If the camera's lead sags, a drone's front propellers will cut it. This part holds the lead up near the boards, just before it turns down to the transmitter.

Datum: underside of the deck, midway between two M3 holes at x = ±7.5; forward is −y, z up, mm. An M3 screw comes down through each hole and reaches 5 below the deck.
- Lead: 2.6 thick, with a plug fixed at each end that is wider than the lead. It arrives from ahead along y at x = 2.7, with its axis at z = −6.8.
- Blades: the tips come to x = ±8 at y = −30, with their tops at z = −15.

Someone may tug the lead with 10 N during a repair. It must go in and out without unsoldering anything. 300 a year.

A closed eye wouldn't let the plugs through, so the lead lies under an open tongue and a cable tie holds it there.

The guide is a bar 7 mm wide and 5.5 mm deep across the two screws. It is powder printed in PA12. Printed threads would wear, so each end takes a heat-set M3 insert, 4 mm long, at the top.

The tongue points forward from the bar at x = 2.7. It is as wide as the lead, 2.6 mm, and 2 mm thick, with its underside at z = −5.5. That puts the lead's axis at −6.8 and its edge 4 mm from the blade tips in plan. The free length is 3.5 mm, for a 2.5 mm tie, and a knob 1.2 mm higher than the tongue stops the tie from slipping off. A 10 N tug where the knob begins gives 10 × 3.5 / (2.6 × 2² / 6) = 20 MPa, under half of what PA12 bears.

The model, in build123d:

```python
"""Cable guide."""

from build123d import *

M3_PRINTED = 3.5
FRONT_SCREW = (7.5, -30.2)
HANGER_R, HANGER_H = 3.5, 5.5
INSERT_D, INSERT_L = 4, 4
CAMERA_LEAD_D, CAMERA_LEAD_X = 2.6, 2.7
TONGUE_L, TONGUE_T, TONGUE_KNOB = 3.5, 2, 1.2


def both_sides(x, y):
    return [(x, y), (-x, y)]


def hanger(screw_x, height):
    """Two bosses for heat-set inserts, with a bar between them, hanging from z = 0."""
    with BuildPart() as bar:
        with BuildSketch():
            SlotCenterToCenter(2 * screw_x, 2 * HANGER_R)
        extrude(amount=-height)
        with Locations(both_sides(screw_x, 0)):
            CounterBoreHole(M3_PRINTED / 2, INSERT_D / 2, INSERT_L)
    return bar.part


screw_x = FRONT_SCREW[0]
way = -1

with BuildPart() as guide:
    add(hanger(screw_x, HANGER_H))
    with Locations((CAMERA_LEAD_X, way * (HANGER_R + TONGUE_L / 2), -HANGER_H)):
        Box(CAMERA_LEAD_D, TONGUE_L, TONGUE_T, align=(Align.CENTER, Align.CENTER, Align.MIN))
        with Locations((0, way * (TONGUE_L + TONGUE_KNOB) / 2)):
            Box(CAMERA_LEAD_D, TONGUE_KNOB, TONGUE_T + TONGUE_KNOB, align=(Align.CENTER, Align.CENTER, Align.MIN))

result = guide.part
```
